Design the shaft of a 400 W servo motor that runs at 3000 rpm. z is measured from the mounting face, positive into the motor.

- Output end: 14 h6, reaching to z −30, with an M5 end thread and a 5 × 5 × 20 parallel key ending at z −7.5.
- Lip seal for a 15 mm shaft, z −3 to 2.
- Front bearing, bore 15, z 5 to 16. Its inner ring is to be held both ways.
- Rotor core, bore 16, z 28 to 76, with a 2 mm plate of bore 16.2 at each end. It goes on from the rear and needs a stop.
- Rear bearing, bore 10, z 95 to 103, stopped at its front side.
- Magnet holder, bore 6.04, z 104 to 109.
- Loads: 245 N across at z −15, 74 N along, 3.8 N m peak.
- Yearly need: 30,000.

Everything threads on from one end or the other, so the shaft steps down both ways from a single collar, 19 across, between z 16 and 26. Its front face stops the front bearing and its rear face stops the rotor pack. A groove 14.3 across and 1.1 wide at z 3.9 takes a circlip, which holds the bearing the other way.

Bending is highest at the front bearing's centre: 245 × 25.5 = 6,250 N mm on a diameter of 15, or 19 MPa. At the groove it is 17 MPa. Peak torque adds about 15 MPa at the keyway, reckoned on the round of 11 that is left beside it. Plain C45 carries that easily, so alloy steel would buy nothing.

It is turned from bar. The seal's land is hardened against wear, and the bearing seats are ground: 15.005 and 10.005 for light press fits. The core's seat is knurled, 16.02 across, to grip the core. A 13 mm neck forms the rear bearing's shoulder. The keyway is 4.97 wide, so the key presses in.

CAD program (build123d, mm):

```python
"""Shaft."""

from build123d import *

PILOT_H = 3
LEAD_IN = 0.5
FRONT_BEARING, FRONT_BEARING_Z = (15, 35, 11), 5  # 6202
REAR_BEARING, REAR_BEARING_Z = (10, 26, 8), 95  # 6000
SHAFT_CLIP_GROOVE = 14.3
SHAFT_CLIP_T = 1
CLIP_PLAY = 0.1
SHAFT_D, SHAFT_OUT, END_THREAD, END_THREAD_DEPTH = 14, 30, 5, 10  # shaft end 14 h6 x 30 with M5
KEY_W = 5
KEY_DEPTH = 3
KEY_END = -7.5
COLLAR_D, CORE_SEAT, NECK_D, TAIL_D, TAIL_END = 19, 16, 13, 6, 109
BEARING_GRIP = 0.005
KEY_GRIP = 0.03
CORE_GRIP = 0.02
SHEET, SHEETS, STACK_Z = 0.5, 96, 28
BALANCE_T = 2
STACK_L = SHEET * SHEETS
STACK_END = STACK_Z + STACK_L
FRONT_BEARING_END = FRONT_BEARING_Z + FRONT_BEARING[2]
REAR_BEARING_END = REAR_BEARING_Z + REAR_BEARING[2]
WAYS = {"+X": (1, 0, 0), "-X": (-1, 0, 0), "+Y": (0, 1, 0), "-Y": (0, -1, 0), "+Z": (0, 0, 1), "-Z": (0, 0, -1)}


def laid(sketch, way, level):
    """The sketch at that level of an axis, looking along way; its coordinates are the other two axes, in x, y, z order."""
    plane = {"X": Plane.YZ.offset(level), "Y": Plane.XZ.offset(-level), "Z": Plane.XY.offset(level)}[way[1]]
    return Sketch([face if face.normal_at().dot(Vector(WAYS[way])) > 0 else -face for face in (plane * sketch).faces()])


def rect(way, level, u, v, r=0):
    with BuildSketch() as sketch:
        with Locations((sum(u) / 2, sum(v) / 2)):
            Rectangle(abs(u[1] - u[0]), abs(v[1] - v[0]))
        if r:
            fillet(sketch.vertices(), r)
    return laid(sketch.sketch, way, level)


def discs(way, level, centres, d):
    with BuildSketch() as sketch:
        with Locations(*centres):
            Circle(d / 2)
    return laid(sketch.sketch, way, level)


def outline(way, level, corners, r=0):
    with BuildSketch() as sketch:
        Polygon(*corners, align=None)
        if r:
            fillet(sketch.vertices(), r)
    return laid(sketch.sketch, way, level)


def profile(corners):
    """A half section [(r, z), ...] to revolve about Z."""
    return outline("-Y", 0, corners)


def around(middle, size):
    return middle - size / 2, middle + size / 2


CORE_START, CORE_END = STACK_Z - BALANCE_T, STACK_END + BALANCE_T + 1
FRONT_JOURNAL, REAR_JOURNAL, CORE_JOURNAL = FRONT_BEARING[0] + BEARING_GRIP, REAR_BEARING[0] + BEARING_GRIP, CORE_SEAT + CORE_GRIP
KEYWAY_W = KEY_W - KEY_GRIP
SHAFT_FRONT = [(SHAFT_D / 2 - 0.8, -SHAFT_OUT), (SHAFT_D / 2, 0.8 - SHAFT_OUT), (SHAFT_D / 2, -PILOT_H - 1), (FRONT_JOURNAL / 2, 0.3 - PILOT_H), (FRONT_JOURNAL / 2, FRONT_BEARING_END), (COLLAR_D / 2, FRONT_BEARING_END)]
SHAFT_REAR = [(TAIL_D / 2 - 0.3, TAIL_END), (TAIL_D / 2, TAIL_END - LEAD_IN), (TAIL_D / 2, REAR_BEARING_END + 0.6), (REAR_JOURNAL / 2 - 0.3, REAR_BEARING_END + 0.6), (REAR_JOURNAL / 2, REAR_BEARING_END),
              (REAR_JOURNAL / 2, REAR_BEARING_Z), (NECK_D / 2, REAR_BEARING_Z), (NECK_D / 2, CORE_END), (CORE_JOURNAL / 2 - 0.3, CORE_END), (CORE_JOURNAL / 2, CORE_END - 1), (CORE_JOURNAL / 2, CORE_START), (COLLAR_D / 2, CORE_START)]
SHAFT_GROOVE = (FRONT_BEARING_Z - SHAFT_CLIP_T - CLIP_PLAY, FRONT_BEARING_Z)

with BuildPart() as shaft:
    revolve(profile([(0, -SHAFT_OUT), *SHAFT_FRONT, *reversed(SHAFT_REAR), (0, TAIL_END)]), Axis.Z)
    revolve(rect("-Y", 0, (SHAFT_CLIP_GROOVE / 2, COLLAR_D), SHAFT_GROOVE), Axis.Z, mode=Mode.SUBTRACT)
    revolve(profile([(0, 0), (3, 0), (END_THREAD / 2, 0.5), (END_THREAD / 2, END_THREAD_DEPTH), (2.1, END_THREAD_DEPTH), (2.1, END_THREAD_DEPTH + 3), (0, END_THREAD_DEPTH + 4.3)]).moved(Pos(0, 0, -SHAFT_OUT)), Axis.Z, mode=Mode.SUBTRACT)
    revolve(profile([(0, TAIL_END), (1.2, TAIL_END), (0, TAIL_END - 2.08)]), Axis.Z, mode=Mode.SUBTRACT)  # centre hole
    extrude(rect("+Y", SHAFT_D / 2 - KEY_DEPTH, around(0, KEYWAY_W), (-SHAFT_OUT, KEY_END - KEY_W / 2)), KEY_DEPTH, mode=Mode.SUBTRACT)
    extrude(discs("+Y", SHAFT_D / 2 - KEY_DEPTH, [(0, KEY_END - KEY_W / 2)], KEYWAY_W), KEY_DEPTH, mode=Mode.SUBTRACT)

result = shaft.part
```
